Please design the front half of the cover over a gear drive on a soldering machine's table. It keeps fingers out and flux drips off the gears.

Datum: the drive's turning axis at the table top; distances run forward and up.

- Two side plates carry it, 10 thick and 244 over their outsides. Their edge rises at 222 forward, turns through a 14 radius and runs back level at 123.5 up.
- Each plate has M4 threads 5 in from its outer face: in the front edge at 18 and 92 up, in the top edge at 170 and 12 forward.
- A 124 mm column turns about the axis and rises through the top.
- The rear half of the cover ends 0.2 behind the axis.
- A turret hangs 178 up and must stay on when the cover comes off.

The only load is a hand's push. 30 a year.

The cover has to leave forwards, under the turret, so nothing may close behind the column. I end the top 0.2 mm in front of the axis and cut a half circle of 64 radius into that edge. This leaves 2 mm round the column and a 0.4 mm seam to the rear half.

One sheet with one bend does the rest. It is laser-cut from 1.5 mm stainless 304, because flux drips and wiping would lift paint. The bend has a 14 mm inside radius, so the sheet lies on the side plates all the way round the corner. The width is 244, flush with their outsides.

Eight 4.5 mm holes meet the M4 threads. The pair 12 mm from the seam holds down the two tongues beside the column, which would otherwise stand free. The lower edge stops 1 mm above the table, so the cover seats on the side plates and not on the table.

CAD program (CadQuery, mm):

```python
"""Front cover."""

import cadquery as cq

BOX_HALF, BOX_Y, BOX_H, BOX_R, CHEEK, COVER_T = 122, (-222, 102), 123.5, 14, 10, 1.5
COVER_FRONT = (18, 92)
COVER_TOP = (-170, 70)
SEAM_SCREW = 12
COVER_SEAM = 0.4
COLUMN_D = 124
THREAD = {3: (0.5, 3.4, 2.5), 4: (0.7, 4.5, 3), 5: (0.8, 5.5, 4), 6: (1, 6.6, 5), 8: (1.25, 9, 6), 16: (2, 17.5, 14)}

front, seam = BOX_Y[0], -COVER_SEAM / 2
screw_x = BOX_HALF - CHEEK / 2
front_screws = [(x, z) for x in (-screw_x, screw_x) for z in COVER_FRONT]
top_screws = [(x, y) for x in (-screw_x, screw_x) for y in (COVER_TOP[0], -SEAM_SCREW)]

# The section of a folded sheet, COVER_T thick, BOX_R inside its bend
cover = (
    cq.Workplane("YZ")
    .moveTo(front, 1)
    .lineTo(front, BOX_H - BOX_R)
    .tangentArcPoint((front + BOX_R, BOX_H), relative=False)
    .lineTo(seam, BOX_H)
    .lineTo(seam, BOX_H + COVER_T)
    .lineTo(front + BOX_R, BOX_H + COVER_T)
    .tangentArcPoint((front - COVER_T, BOX_H - BOX_R), relative=False)
    .lineTo(front - COVER_T, 1)
    .close()
    .extrude(BOX_HALF, both=True)
)

top = cq.Workplane("XY", origin=(0, 0, BOX_H))
column_hole = top.circle((COLUMN_D + 4) / 2).extrude(COVER_T)
top_holes = top.pushPoints(top_screws).circle(THREAD[4][1] / 2).extrude(COVER_T)
front_holes = (
    cq.Workplane("XZ", origin=(0, front, 0))
    .pushPoints(front_screws)
    .circle(THREAD[4][1] / 2)
    .extrude(COVER_T)
)

result = cover.cut(column_hole).cut(top_holes).cut(front_holes)
```
